- One of two handles on the sheet-metal cover of a heat press's heater. They serve to lift off the heater, and people will lift the whole press by them.
- Load: 125 N upwards on each.
- Seat: flat steel sheet, 1.5 mm thick, which may be drilled. The free strip lies between 95 and 190 mm from the cover's centre, on the left and on the right.
- Under the sheet there are 8 mm of room before soft insulation begins.
- The heater below runs at up to 200 °C. Bare fingers must go under the handle without touching the cover.
- Fitted before the cover goes on the heater, with ordinary tools.
- 8,000 a year, two per press.

Heat from the cover rules out a metal handle and most cheap plastics, so this one is pressed in bakelite. It is 140 mm long and 40 mm high. The opening is about 100 mm wide and 32 mm high, enough for four fingers clear of the sheet.

The bar is 8 mm thick and 22 mm wide at the top. With 125 N in the middle of a 100 mm span, and no help from the ends, it sees 3,125 N·mm / 235 mm³ = 13 MPa.

Each foot takes an M4 screw on a washer, at 121 mm pitch. The holes lie at least 9 mm from the foot's ends, over two diameters, because bakelite cracks near an edge. The screws sit on 7 mm floors in pockets that open upwards and outwards, so a key reaches them from above. All faces are drafted, and the mould's core rises into the arch.

The part in CadQuery (millimetres):

```python
"""Carry handle. The origin is the middle of its seat on the sheet, 164 mm to the side of the cover's centre; y runs along the handle and z points up."""

from math import radians, tan
import cadquery as cq

CLEAR = {3: 3.4, 4: 4.5, 5: 5.5, 6: 6.6, 8: 9, 10: 10.5}  # holes that pass a screw
HANDLE_L = 140
HANDLE_H = 40
HANDLE_W = 27
HANDLE_TOP_W = 22
HANDLE_BAR = 8
HANDLE_GAP = 103
HANDLE_PITCH, HANDLE_FLOOR, HANDLE_LIP = 121, 7, 15
HANDLE_HOLE = CLEAR[4]


def mirrored(half):
    """A closed outline from its right half."""
    return half + [(-x, y) for x, y in reversed(half) if x]


def handle_blank():
    """The carry handle's drafted outside, before the arch and the pockets are cut."""
    ends = (
        cq.Workplane("XZ")
        .polyline(mirrored([(HANDLE_W / 2, 0), (HANDLE_TOP_W / 2, HANDLE_H)]))
        .close()
        .extrude(HANDLE_L, both=True)
    )
    return (
        cq.Workplane("YZ")
        .polyline(mirrored([(HANDLE_L / 2, 0), (HANDLE_L / 2 - 2, HANDLE_H)]))
        .close()
        .extrude(HANDLE_W, both=True)
        .edges("|X and >Z")
        .fillet(18)
        .intersect(ends)
        .edges("not (|X or <Z)")
        .fillet(2)
    )


def handle_arch():
    return (
        cq.Workplane("YZ")
        .polyline(mirrored([(HANDLE_GAP / 2, 0), (HANDLE_GAP / 2 - 1.5, HANDLE_H - HANDLE_BAR)]))
        .close()
        .extrude(HANDLE_W, both=True)
        .edges("|X and >Z")
        .fillet(9)
    )


def handle_pocket():
    """A screw pocket with 1 degree of draft, open to the end above the lip."""
    draft = tan(radians(1))
    top = HANDLE_FLOOR + HANDLE_H
    inner, outer = HANDLE_PITCH / 2 - 6, HANDLE_PITCH / 2 + 6
    lip_y = outer + (HANDLE_LIP - HANDLE_FLOOR) * draft
    sides = (
        cq.Workplane("XZ")
        .polyline(mirrored([(7, HANDLE_FLOOR), (7 + HANDLE_H * draft, top)]))
        .close()
        .extrude(HANDLE_L, both=True)
    )
    screw = cq.Solid.makeCone(
        HANDLE_HOLE / 2, HANDLE_HOLE / 2 + 0.1, HANDLE_FLOOR, pnt=cq.Vector(0, HANDLE_PITCH / 2, 0)
    )
    return (
        cq.Workplane("YZ")
        .polyline([
            (inner, HANDLE_FLOOR),
            (outer, HANDLE_FLOOR),
            (lip_y, HANDLE_LIP),
            (HANDLE_L / 2 + 4, HANDLE_LIP),
            (HANDLE_L / 2 + 4, top),
            (inner - HANDLE_H * draft, top),
        ])
        .close()
        .extrude(HANDLE_W, both=True)
        .intersect(sides)
        .union(cq.Workplane(obj=screw))
    )


pocket = handle_pocket()
handle = handle_blank().cut(handle_arch()).cut(pocket).cut(pocket.mirror("XZ"))

result = handle
```
